Grit and rinse water collect in the well of our robot's slewing frame, right where a shaft seal runs on a fixed upright tube. Design the piece that roofs this seal. Heights are from the well's floor.

- The tube is Ø130 up to 22 mm, then tapers inward to its end at 27 mm. It stands still.
- The seal sits in a round collar, Ø172 at its top, which is 10 mm high. Collar and floor turn about the tube at up to 100°/s and must not be touched.
- An opening in the frame's tower limits the room to a radius of 96 mm, where its edge turns with the floor.

There may be traces of gear oil. A fitter must be able to put the piece on and take it off by hand from above, with the frame in place and the cables drawn out of the tube. We need 1,500 a year.

The roof has to hold on to the fixed tube and clear everything that turns. Rubber does this without any screw: the bore is Ø129, so it stretches onto the Ø130 tube and seals there. NBR stands the traces of oil.

The gripping band ends 22 mm above the floor, where the tube's taper begins, so its whole height bears on the cylinder. From it a roof slopes outward and sheds water. Its underside runs 2.5 mm above the collar.

A skirt 4 mm thick then hangs down outside the collar to 3 mm above the floor. Splash must therefore turn upward through a gap of about 2 mm before it can reach the seal. The outside is Ø185, which leaves 3.5 mm to the edge of the tower's opening.

The ring is pressed in a mould that parts at the hem and at the top, so neither the gripping band nor the roof carries a parting line across it.

The model, in CadQuery:

```python
"""Protection ring. Z points up along the tube's axis, and the well's floor is at z = 345."""

import cadquery as cq

LEAD_IN = 0.8
SEAL_LEAD = (2.75, 5)

TUBE_D = 130
TUBE_TRACK = (335, 372)
WELL_Z = 345
SEAL_COLLAR_D, SEAL_COLLAR_Z, ROOF_GAP, ROOF_WALL, RUBBER_SQUEEZE = 172, WELL_Z + 10, 2.5, 4, 0.5

ROOF_Z = (WELL_Z + 3, SEAL_COLLAR_Z + ROOF_GAP, TUBE_TRACK[1] - SEAL_LEAD[1])  # its hem, its underside and its top

grip, skirt, (hem, under, top) = TUBE_D / 2 - RUBBER_SQUEEZE, SEAL_COLLAR_D / 2 + ROOF_GAP, ROOF_Z

part = (
    cq.Workplane("XZ")
    .polyline([
        (grip, under + LEAD_IN),
        (grip + LEAD_IN, under),
        (skirt, under),
        (skirt, hem),
        (skirt + ROOF_WALL, hem),
        (skirt + ROOF_WALL, under + 3),
        (grip + 5, under + 6),
        (grip + 5, top),
        (grip, top),
    ])
    .close()
    .revolve(360, (0, 0, 0), (0, 1, 0))
)

# The roof's inner corner, its shoulder and the foot of its neck
part = part.edges("%CIRCLE").filter(lambda e: abs(e.radius() - skirt) < 0.01).edges(">Z").fillet(1)
part = part.edges(cq.selectors.NearestToPointSelector((0, 0, under + 3))).fillet(4)
part = part.edges(cq.selectors.NearestToPointSelector((0, 0, under + 6))).fillet(2)

result = part
```
